- Stops crumbs from passing under a robot vacuum cleaner's inlet, so that the air can lift them. It stands right behind the inlet slot, which is 60 mm wide.
- Datum: the floor, heights upward. The dust box's bottom is a plate from 5 to 6.4 with a slit for the lip, 68.4 × 1.2 mm.
- A strip screwed down inside the box can clamp the lip on the plate: a straight edge 1.4 mm wide, at height 7.2, from 0.4 to 1.8 mm behind the slit.
- The lip must not drag on a flat floor, as the drive has only 1.3 N of grip. It must fold over tile joints and grit and spring back.
- Dust, hair, an occasional rinse.
- 100,000 a year.

The section is the same all along, so the lip is cut from extruded silicone angle and needs no mould of its own. Silicone stays supple and can be rinsed.

The blade is 1 mm thick, which passes the 1.2 mm slit, and ends 1 mm above the floor: close enough to stop crumbs, without drag. Below the plate 4 mm of it hangs free to fold.

At the top a foot, 1 mm thick, reaches 2.5 mm back from the blade over the plate. It keeps the lip from falling through, and it lies under the clamping edge, which squeezes it from 1 to 0.8 mm. Clamping there, with the plate beneath, leaves the blade itself undistorted.

At 68 mm it overlaps the inlet by 4 mm at each end.

The part in FreeCAD (millimetres):

```python
"""Scraper lip."""

import FreeCAD as App
import Part
from FreeCAD import Vector

THIN = 1.4  # the dust box's bottom plate
UNDER_Z = 5  # ground clearance
BOX_FLOOR_Z = UNDER_Z + THIN
LIP_L = 68
LIP_T = 1
LIP_FOOT = 4
LIP_Z = 1
LIP_SECTION = [(-LIP_T / 2, LIP_Z), (LIP_T / 2, LIP_Z), (LIP_T / 2, BOX_FLOOR_Z + LIP_T), (LIP_T / 2 - LIP_FOOT + 0.5, BOX_FLOOR_Z + LIP_T), (LIP_T / 2 - LIP_FOOT + 0.5, BOX_FLOOR_Z), (-LIP_T / 2, BOX_FLOOR_Z)]

points = [Vector(-LIP_L / 2, y, z) for y, z in LIP_SECTION]
section = Part.Face(Part.makePolygon(points + points[:1]))
lip = section.extrude(Vector(LIP_L, 0, 0))

result = lip
Part.show(result)
```
